- One of four uprights in the welded stand of a palletizing robot; a conveyor passes between them. 4,000 a year.
- Heights are from the hall floor. Below, the post is welded to the middle of a foot plate 300 × 300 × 20 mm, whose top lies at 20. The plate's four anchor holes lie 114 mm from the post's axis in both directions, and their nuts need a spanner.
- Above, it meets a leg of 150 × 150 × 6 mm square tube that leans inward, 43° from level. The two centrelines cross at 1,125.
- Worst load: 16 kN down, with 6.5 kN m of bending at the upper joint.
- Indoors, with dust and splashing water.

The leg is 150 mm square tube with a 6 mm wall, so I use the same tube in S235: walls then meet walls all round the joint. Its section modulus is about 153 cm³, so 6.5 kN m gives 43 MPa, and 16 kN on 3,360 mm² adds 5. The tube's sides stand 39 mm from the anchor holes' axes, which leaves room for a spanner.

The post is sawn, square below and mitred above. Post and leg differ by 47° in direction, so each is cut at half of that, 23.5°, and both cut faces have the same outline. The length on the centreline is 1,105 mm, from the plate's top to the crossing.

Foot plate and leg cover both ends. A 6 mm hole halfway up, in the wall that faces the conveyor, lets hot air out while the post is welded. Paint goes on once the stand is whole. Left open, the hole would let splashes run in and rust the bare inside, so a ribbed plastic plug for a 6 mm hole is pressed in after painting. Its ribs grip within the 6 mm wall, which is too thick for the snap-in plugs made for sheet.

The model, in FreeCAD:

```python
"""Portal post, drawn lying down: X runs up the post from the foot plate's top, 20 mm above the hall floor, and -Y faces the conveyor."""

import math

import FreeCAD as App
import Part
from FreeCAD import Vector

PORTAL_H = 1600
NEAR = Vector(0, -1, 0)
TUBE, TUBE_WALL, TUBE_R = 150, 6, 12
PORTAL_TOP_Y = 400
PORTAL_POST_Y = 795
RAKE = 43
TOP_PLATE_T = 32
PORTAL_FOOT_T = 20
BEAM_Z = PORTAL_H - TOP_PLATE_T - TUBE / 2
KNEE_Z = BEAM_Z - (PORTAL_POST_Y - PORTAL_TOP_Y) * math.tan(math.radians(RAKE))
PORTAL_POST = (KNEE_Z - PORTAL_FOOT_T, 0, (90 - RAKE) / 2)


def rounded_bar(size, radius, x0, length):
    """Square bar along X with its long edges rounded."""
    bar = Part.makeBox(length, size, size, Vector(x0, -size / 2, -size / 2))
    return bar.makeFillet(radius, [e for e in bar.Edges if e.BoundBox.XLength > length / 2])


def box_tube(length, start, end):
    """Square tube along X from 0, mitred about Z, with a vent for welding."""
    lean = lambda angle: TUBE * math.tan(math.radians(angle))
    outer = rounded_bar(TUBE, TUBE_R, -TUBE, length + 2 * TUBE)
    inner = rounded_bar(TUBE - 2 * TUBE_WALL, TUBE_R - TUBE_WALL, -TUBE, length + 2 * TUBE)
    corners = [(-lean(start), -TUBE), (length - lean(end), -TUBE), (length + lean(end), TUBE), (lean(start), TUBE)]
    outline = Part.makePolygon([Vector(x, y, -TUBE) for x, y in corners + corners[:1]])
    mitred = Part.Face(outline).extrude(Vector(0, 0, 2 * TUBE))
    return outer.cut(inner).common(mitred).cut(tube_vent(length))


def tube_vent(length):
    return Part.makeCylinder(6 / 2, TUBE_WALL + 2, Vector(length / 2, -TUBE / 2, 0), NEAR * -1)  # a ribbed plastic plug closes it after painting


result = box_tube(*PORTAL_POST)
Part.show(result)
```
